The forefoot of a prosthetic blade is split lengthwise, and its inner half needs a cushion underneath. Datum: the split's centre plane and the front edge of the heel spring, which is bolted below the blade.

- The half runs from 0.8 to 32 mm off the centre plane and ends 80 mm ahead of the datum. Over its last 52 mm the side rounds in to a tip of 19 mm radius.
- Its underside is flat for 1 mm, bends up at 60 mm radius through 12°, then runs straight.
- The foot goes into a rubber cover, whose bed lies 6 mm below that underside and follows it.
- The two halves move separately, so the cushion may not bridge the split or touch the heel spring.
- Up to 1,330 N in a step may come on this half. Use is wet.
- 400 a year.

Foam sheet, 6 mm thick, is cut to outline, warmed to the toe's bend and glued on. A flat blank with one gentle curve doesn't justify a mould at 400 a year. On roughly 2,100 mm² a full step of 1,330 N presses with about 0.6 MPa. That would squeeze a soft foam flat, and open cells would soak up water, so the sheet must be firm closed-cell EVA, about 55 Shore A. With a modulus near 3 MPa it gives by about a fifth, or 1.3 mm.

The edge along the split is flush with the blade's half, 0.8 mm from the centre plane, so the gap stays open when one toe lifts. Round the side and tip the foam stands 0.5 mm inside the blade's edge, so that it can't catch and peel when the foot goes into its cover. At the rear it stops 0.5 mm short of the heel spring, which leaves the two free of each other.

The model, in CadQuery:

```python
"""Inner toe sole.

It is drawn in its place in the foot: toes toward -x, inner side toward +y, z up.
y = 0 is the split's centre plane; the heel spring's upper front edge lies at x = -169.6, z = 24.3.
"""

import math
import cadquery as cq

FAR = 600  # beyond every piece
SEAT = (-156, 32)  # top of the blade at the bolts
SEAT_SLOPE = 3
SEAT_T = 7  # blade thickness at the bolts
BLADE_FORE = [14, (140, 11), 53]
TAPER_FORE = [15, (60, 12), 74]
FOOT_W = 64
TOE_L, TOE_R = 52, 19
SLOT_W = 1.6
HEEL_FORE = [14]
TOE_SOLE_T = 6
TOE_SOLE_GAP = 0.5  # to the heel spring's end
TOE_SOLE_INSET = 0.5  # from the blade's edge


def polar(angle, length=1.0):
    return cq.Vector(math.cos(math.radians(angle)), math.sin(math.radians(angle))) * length


def walk(steps, depth=0.0, below=0.0):
    """Stretches (middle, end, slope at the end) from the seat toward the toes; the course lies depth under it, the line below the course."""
    slope, out = SEAT_SLOPE, []
    here = cq.Vector(*SEAT) + polar(slope - 90, depth + below)
    for step in steps:
        if isinstance(step, tuple):
            radius, turn = math.copysign(step[0], step[1]) + below, -step[1]
            centre = here + polar(slope + 90, radius)
            middle = centre + polar(slope + turn / 2 - 90, radius)
            here = centre + polar(slope + turn - 90, radius)
            slope += turn
        else:
            middle = here + polar(slope, -step / 2)
            here = here + polar(slope, -step)
        out.append((middle, here, slope))
    return out


def tangent(point, slope):
    """The plane that touches a course: x aft along it, z up from it."""
    along, up = polar(slope), polar(slope + 90)
    return cq.Plane((point.x, 0, point.y), (along.x, 0, along.y), (up.x, 0, up.y))


def nose(length, width, radius):
    """Half of a rounded end with its tip at the origin: the side's start, the side arc's middle, the joint, the tip arc's middle."""
    big = radius + ((length - radius) ** 2 + (width / 2 - radius) ** 2) / (width - 2 * radius)
    sweep = math.degrees(math.asin((length - radius) / (big - radius)))
    side, tip = cq.Vector(length, width / 2 - big), cq.Vector(radius, 0)
    return [side + polar(90, big), side + polar(90 + sweep / 2, big), side + polar(90 + sweep, big), tip + polar(135 + sweep / 2, radius)]


_, toe_end, toe_slope = walk(BLADE_FORE)[-1]
TOE_PLANE = tangent(toe_end, toe_slope)


def toe_half(inset=0.0):
    """The inner half of the foot's plan, as a tall block."""
    start, side, joint, tip = [
        p + cq.Vector(inset, 0) for p in nose(TOE_L - inset, FOOT_W - 2 * inset, TOE_R - inset)
    ]
    return (
        cq.Workplane(TOE_PLANE)
        .moveTo(FAR, 0)
        .lineTo(FAR, start.y)
        .lineTo(start.x, start.y)
        .threePointArc((side.x, side.y), (joint.x, joint.y))
        .threePointArc((tip.x, tip.y), (inset, 0))
        .close()
        .extrude(FAR, both=True)
    )


# the side view: the bend's rear end, middle and front end, then the toe end
(_, top_rear, _), (top_mid, top_front, _), (_, top_toe, _) = walk(TAPER_FORE, SEAT_T)
(_, low_rear, _), (low_mid, low_front, _), (_, low_toe, _) = walk(TAPER_FORE, SEAT_T, TOE_SOLE_T)
to_heel = polar(SEAT_SLOPE, TAPER_FORE[0] - HEEL_FORE[0] - TOE_SOLE_GAP)
top_end, low_end = top_rear + to_heel, low_rear + to_heel

sole = (
    cq.Workplane("XZ", origin=(0, SLOT_W / 2, 0))
    .moveTo(top_end.x, top_end.y)
    .lineTo(top_rear.x, top_rear.y)
    .threePointArc((top_mid.x, top_mid.y), (top_front.x, top_front.y))
    .lineTo(top_toe.x, top_toe.y)
    .lineTo(low_toe.x, low_toe.y)
    .lineTo(low_front.x, low_front.y)
    .threePointArc((low_mid.x, low_mid.y), (low_rear.x, low_rear.y))
    .lineTo(low_end.x, low_end.y)
    .close()
    .extrude(-FOOT_W)
    .intersect(toe_half(TOE_SOLE_INSET))
)

result = sole
```
